- Job: joins two power cables to one flat busbar pad, carrying 620 A in all, with conductors at up to 90 °C.
- Datums: the pad face, the cable entry face and mid-width.
- Pad: two 1/2 in bolts on mid-width, 44.55 and 89.0 mm from the entry face, with 27 mm washers.
- Cables: copper or aluminium, 4.1 to 17.3 mm across. Their axes run parallel to the pad, 13.8 mm above it and 12.5 mm either side of mid-width.
- Clamp screws: two, tinned 6061-T6, 11/16-16 UN, square to the pad, 13.75 mm from the entry face, over the cable axes. The points are rounded to 9.5 mm radius.
- Loads: each tightened screw pushes away from the pad with 14 kN; a cable may be pulled with 2.7 kN.
- Room: 120 mm long, 55 mm wide.
- 50,000 a year, at about $2 each finished.

The part needs a tall block for the cables and a flat tang for the bolts: an L that is constant across the width. A slice of extruded 6061-T6 gives that with little cutting, which suits $2, and it expands with the screws. Tin lets it meet copper.

The 19 mm bores pass the 17.3 mm cable and match the screw points' radius. They leave a 6 mm web and 2.5 mm outer walls. Half of 14 kN on an outer wall is 7,000 / (2.5 × 27.5) = 102 MPa mean, against 240 MPa yield; bending adds to it, so samples need a torque test.

Above the bores, 8.45 mm of metal gives five turns of thread. The 6.35 mm tang carries 620 / (49 × 6.35) = 2.0 A/mm². The drill points run out in the tang 1.8 mm short of the first washer. The 14.29 mm bolt holes are chamfered on both faces, so that no burr lifts the tang off the pad.

The part in CadQuery (millimetres):

```python
"""Body."""

from math import radians, tan
import cadquery as cq

INCH = 25.4
LENGTH, WIDTH, HEIGHT = 105.0, 49.0, 1.25 * INCH
BLOCK_L, TANG_T = 27.5, INCH / 4
EDGE_R, CORNER_R = 1.0, 0.5
SECTION = [(0, 0), (LENGTH, 0), (LENGTH, TANG_T),  # x, z
           (BLOCK_L, TANG_T), (BLOCK_L, HEIGHT), (0, HEIGHT)]
BOLT_D, BOLT_PITCH, BOLT_END = 9 / 16 * INCH, 1.75 * INCH, 16.0
BOLT_SINK_D = 15.2  # on the underside too, so that no burr holds the tang off its pad
BOLT_XS = (LENGTH - BOLT_END - BOLT_PITCH, LENGTH - BOLT_END)
BORE_D, BORE_Z, BORE_PITCH = 19.0, 13.8, 25.0
BORE_YS = (-BORE_PITCH / 2, BORE_PITCH / 2)
BORE_DEPTH = BLOCK_L + EDGE_R / 2
BORE_SINK_D = 19.8  # lead-in for the strands at the rear
DRILL_ANGLE = 118
THREAD_D = 11 / 16 * INCH
THREAD_SINK_D = 18.3
SCREW_X = BLOCK_L / 2


def point(d):
    """Length of the point of a drill of diameter d."""
    return d / 2 / tan(radians(DRILL_ANGLE / 2))


def drilled(d, depth, sink_d):
    """A countersunk, drilled hole, from the origin along +x."""
    return (
        cq.Workplane("XY")
        .polyline([(0, 0), (depth + point(d), 0), (depth, d / 2), ((sink_d - d) / 2, d / 2), (0, sink_d / 2)])
        .close()
        .revolve(360, (0, 0, 0), (1, 0, 0))
    )


wire_bore = drilled(BORE_D, BORE_DEPTH, BORE_SINK_D)
body = (
    cq.Workplane("XZ")
    .polyline(SECTION)
    .close()
    .extrude(WIDTH / 2, both=True)
    .edges("|Y and (not (<X or <Z))")
    .fillet(EDGE_R)
    .edges("|Y and (<X or <Z)")
    .fillet(CORNER_R)
)
for y in BORE_YS:
    body = body.cut(wire_bore.translate((0, y, BORE_Z)))

result = (
    body
    .copyWorkplane(cq.Workplane("XY", origin=(0, 0, HEIGHT)))
    .pushPoints([(SCREW_X, y) for y in BORE_YS])
    .cskHole(THREAD_D, THREAD_SINK_D, 90, depth=HEIGHT - BORE_Z)
    .copyWorkplane(cq.Workplane("XY", origin=(0, 0, TANG_T)))
    .pushPoints([(x, 0) for x in BOLT_XS])
    .cskHole(BOLT_D, BOLT_SINK_D, 90)
    .faces("<Z")
    .edges("%CIRCLE")
    .chamfer((BOLT_SINK_D - BOLT_D) / 2)
)
```
